Hot fat from a grill runs down a chute into a box under the hot-meat bath. Design that box. It must hold at least 1.5 litres, slide out to the right and be emptied and washed every night.

It runs in two fixed channels, 354 mm long, with 213 mm between their side walls. The channels' lower legs carry it along both sides. From the top of those legs there are 32.5 mm of free height under the chute, which enters over the rear wall and ends 10 mm inside it.

A separate front panel with a handle will be welded to the right end. Full, the box carries about 2 kg.

No leaks, and no pockets that hold old fat. We need 200 of them a year.

The free height under the chute decides the depth. I make the walls 31 mm high, which passes the chute by about 1.5 mm, and get the volume from the area.

The box is 354 mm long, the length of the channels, and 212 mm wide, which leaves 0.5 mm a side. Inside it measures 352 × 210 × 30 mm, or 2.2 litres to the brim. That leaves about 10 mm of freeboard at 1.5 litres, so it can be carried without spilling.

It is laser-cut from 1 mm stainless 304 with four walls folded up. The wall edges meet at the corners and are closed with TIG seams, which makes it tight. The bends have a 1 mm inside radius, so a brush reaches everything. For 2 kg, carried along both long sides, 1 mm is stiff enough with the walls standing.

Left sharp from the laser, the walls' top edges would cut the hand that washes the box. So both edges of the rim are broken by 0.2 mm, on the flat blank before it is folded. Only the right wall's outer edge stays square: the front panel lies against it, and a break there would be a groove for old fat.

The part in CadQuery (millimetres):

```python
"""Drawer."""

import math
import cadquery as cq

THIN = 1
BEND_RADIUS = 1
DRAWER_SIZE = (354, 212, 31)
RIM_BREAK = 0.2  # on the rim's edges, which a hand meets; made on the flat blank


def flange(along, out, height, t):
    """A wall at +y with the bend at its foot."""
    corner = t + BEND_RADIUS
    root = out / 2 - corner
    s = math.sqrt(0.5)
    bend = (
        cq.Workplane("YZ", origin=(-(along / 2 - corner), 0, 0))
        .moveTo(root, 0)
        .threePointArc((root + corner * s, corner - corner * s), (out / 2, corner))
        .lineTo(out / 2 - t, corner)
        .threePointArc((root + BEND_RADIUS * s, corner - BEND_RADIUS * s), (root, t))
        .close()
        .extrude(along - 2 * corner)
    )
    leaf = (
        cq.Workplane("XY")
        .box(along - 2 * t - 0.3, t, height - corner, centered=(True, False, False))
        .translate((0, out / 2 - t, corner))
    )
    return bend.union(leaf)


def pan(width, length, height, t):
    """A pan with walls at +y, -x, -y and +x, whose corners close for a TIG seam."""
    corner = t + BEND_RADIUS
    body = cq.Workplane("XY").box(
        width - 2 * corner, length - 2 * corner, t, centered=(True, True, False)
    )
    for k in range(4):
        along, out = (length, width) if k % 2 else (width, length)
        wall = flange(along, out, height, t)
        body = body.union(wall.rotate((0, 0, 0), (0, 0, 1), 90 * k))
    return body


covered = DRAWER_SIZE[0] / 2 - THIN / 2  # the right wall's outer edge lies against the front panel

result = (
    pan(*DRAWER_SIZE, THIN)
    .edges(">Z")
    .filter(lambda edge: edge.Length() > 10 and edge.Center().x < covered)  # without the walls' short ends
    .chamfer(RIM_BREAK)
)
```
